This rail closes the top or bottom edge of a framed solar panel, 545 mm wide and 35 mm deep, and meets a side rail at a 45° mitre at each end. There the side rails show a 9.5 mm front face and a 28 mm rear flange. It holds a glass laminate 4.7 mm thick, whose edge lies 2.5 mm inside the outline, in silicone at least 0.4 mm thick on both faces.

From each mitre an L-shaped key enters, with a leg 6.2 mm thick, 24.9 mm deep and ending 39.2 mm from the frame's corner. Its thin ribs stand 6.68 mm high, and a notch 32.2 mm from the corner, 2.5 mm wide at its floor, leaves 5.68 mm. Wind loads the rail both ways, rising to 0.65 N/mm at mid-length, 178 N in all. Rain and frost reach every hollow. 40,000 are needed a year.

The rail must grip glass, take a key at each end and resist bending, all along one constant section, so I extrude it in 6063-T6, anodise it and saw the mitres.

The groove is 5.5 mm: 4.7 mm of laminate and two 0.4 mm beds. Lifting wind bends the 1.2 mm lip; with the load at its tip the stress is 0.65 x 8.3 / (1.2² / 6) = 22 MPa. Behind the groove, a 6.6 x 25.3 mm chamber lets the key's head slide in and bends its ribs by 0.08 mm. The chamber's wall is then punched 1 mm inward, 32.2 mm from each end, which grips the notch's floor by 0.08 mm.

The moment at mid-length is 178 x 545 / 6 = 16,200 N·mm, or about 17 MPa on this section. Two 4 mm holes near each end, 60 mm in and so clear of the keys, drain the chamber and the trough beside it.

The model, in OpenSCAD:

```openscad
// Short rail.

$fn = 96;
eps = 0.01;

WIDTH = 545;
FACE = 9.5;
// the rails' section
DEPTH = 35;
WALL = 1.2;
WEB = 9;
FLANGE = 28;
FLANGE_T = 1.8;
RAIL_R = 0.4;
// drain holes
HOLE_D = 4;
DRAIN_IN = 60;
TROUGH_DRAIN = 11.5;
// the chamber's wall is punched into a notch in the key's head
CRIMP = 1;
CRIMP_L = 2.5;
CRIMP_H = 12;
CRIMP_AT = 31;
// front and rear: the encapsulant
GLASS_T = 3.2;
FRONT_T = 0.45;
CELL_T = 0.15;
REAR_T = 0.6;
BACK_T = 0.3;
BED = 0.4;
GLASS_Z = WALL + BED;
CELL_Z = GLASS_Z + GLASS_T + FRONT_T;
MASK_Z = CELL_Z + CELL_T;
SHEET_Z = MASK_Z + REAR_T;
BACK_Z = SHEET_Z + BACK_T;
SHELF_Z = BACK_Z + BED;
CHAMBER_W = WEB - 2 * WALL;
CHAMBER_H = DEPTH - FLANGE_T - SHELF_Z - WALL;

// Inward from the outer edge, and back from the face: lip, groove, chamber, flange.
module rail_section() {
    difference() {
        // outer corners, then inner ones
        offset(r = RAIL_R) offset(delta = -RAIL_R)
            offset(r = -RAIL_R) offset(delta = RAIL_R)
                polygon([
                    [0, 0], [FACE, 0], [FACE, WALL], [WALL, WALL], [WALL, SHELF_Z], [WEB, SHELF_Z],
                    [WEB, DEPTH - FLANGE_T], [FLANGE, DEPTH - FLANGE_T], [FLANGE, DEPTH], [0, DEPTH]
                ]);
        translate([WALL, SHELF_Z + WALL])
            offset(r = RAIL_R) offset(delta = -RAIL_R)
                square([CHAMBER_W, CHAMBER_H]);
    }
}

// Near each end, one for the chamber and one for the trough between backsheet and flange.
module drain_holes(length) {
    for (side = [-1, 1], y = [WEB / 2, TROUGH_DRAIN])
        translate([side * (length / 2 - DRAIN_IN), y, DEPTH - FLANGE_T - eps])
            cylinder(d = HOLE_D, h = FLANGE_T + 2 * eps);
}

// The rail's outline from the face, with its mitres.
module mitres(length) {
    translate([0, 0, -eps])
        linear_extrude(DEPTH + 2 * eps)
            polygon([
                [-length / 2 - eps, -eps], [length / 2 + eps, -eps],
                [length / 2 - FLANGE - eps, FLANGE + eps], [-length / 2 + FLANGE + eps, FLANGE + eps]
            ]);
}

module make_rail(length) {
    difference() {
        intersection() {
            rotate([90, 0, 90])
                linear_extrude(length + 2 * eps, center = true)
                    rail_section();
            mitres(length);
        }
        drain_holes(length);
    }
}

// Tapers from the wall's surface at y towards the outer edge.
module crimps(length, y) {
    for (side = [-1, 1])
        translate([side * (length / 2 - WALL - CRIMP_AT), y, SHELF_Z + WALL + CHAMBER_H / 2])
            linear_extrude(CRIMP_H, center = true)
                polygon([
                    [-CRIMP_L / 2, -CRIMP], [CRIMP_L / 2, -CRIMP],
                    [CRIMP_L / 2 + CRIMP, 0], [CRIMP_L / 2 + CRIMP, eps],
                    [-CRIMP_L / 2 - CRIMP, eps], [-CRIMP_L / 2 - CRIMP, 0]
                ]);
}

difference() {
    union() {
        make_rail(WIDTH);
        crimps(WIDTH, WEB - WALL);
    }
    crimps(WIDTH, WEB);
}
```
